A drone's landing leg is folded by a crank, and this part joins the crank to the leg.

- It turns on two parallel pins, 85 mm apart: a brass one of 5.97 mm on the crank and an aluminium one of 5.95 mm on the leg.
- On the crank's pin there is a space 3.2 mm long for it, between the crank and the pin's flange.
- With the leg folded, the straight line between the pins passes 10.4 mm from the axis of a 10 mm shaft, which crosses the part's plane 21 mm from the crank's pin. It must not touch.
- Load: 645 N of compression in a hard landing, with the leg down; about 20 N when lifting.
- Slow swinging, a few times per flight, outdoors and unlubricated.
- 240 a year.

Compression in a thin strut raises buckling first. The space on the pin allows 3 mm of thickness with 0.2 mm of play. The shaft limits the width: its surface comes within 5.4 mm of the line between the pins. A strap 6 mm wide passes it with 2.4 mm to spare, where one 12 mm wide would hit.

At 6 x 3 mm, 645 N gives 36 MPa. In steel Euler's formula gives 3.6 kN for buckling (π² x 193,000 x 13.5 / 85²), but that is 198 MPa, too near the 240 MPa at which annealed 303 yields. Johnson's formula, for a slenderness of 98, gives 167 MPa or about 3.0 kN, still more than four times the load. I choose 303 stainless because it machines well, needs no plating and gives the softer pins a smooth, hard eye.

The eyes are 10.2 mm across, leaving 2.1 mm round each hole, and 4 mm radii blend them into the strap. Both are reamed to 6 mm in the same milling set-up, which fixes the 85 mm centre distance.

CAD program (CadQuery, mm):

```python
"""Link."""

import cadquery as cq

LINK_LENGTH = 85
LINK_T = 3
LINK_EYE = 6

eyes = [(0, 0), (LINK_LENGTH, 0)]

outline = (
    cq.Workplane("XY")
    .box(LINK_LENGTH, 6, LINK_T, centered=(False, True, False))
    .union(cq.Workplane("XY").pushPoints(eyes).circle(5.1).extrude(LINK_T))
    .edges("|Z")
    .filter(lambda e: abs(e.Center().y) > 1)
    .fillet(4)
)

result = (
    outline.faces(">Z")
    .workplane(origin=(0, 0, 0))
    .pushPoints(eyes)
    .hole(LINK_EYE)
)
```
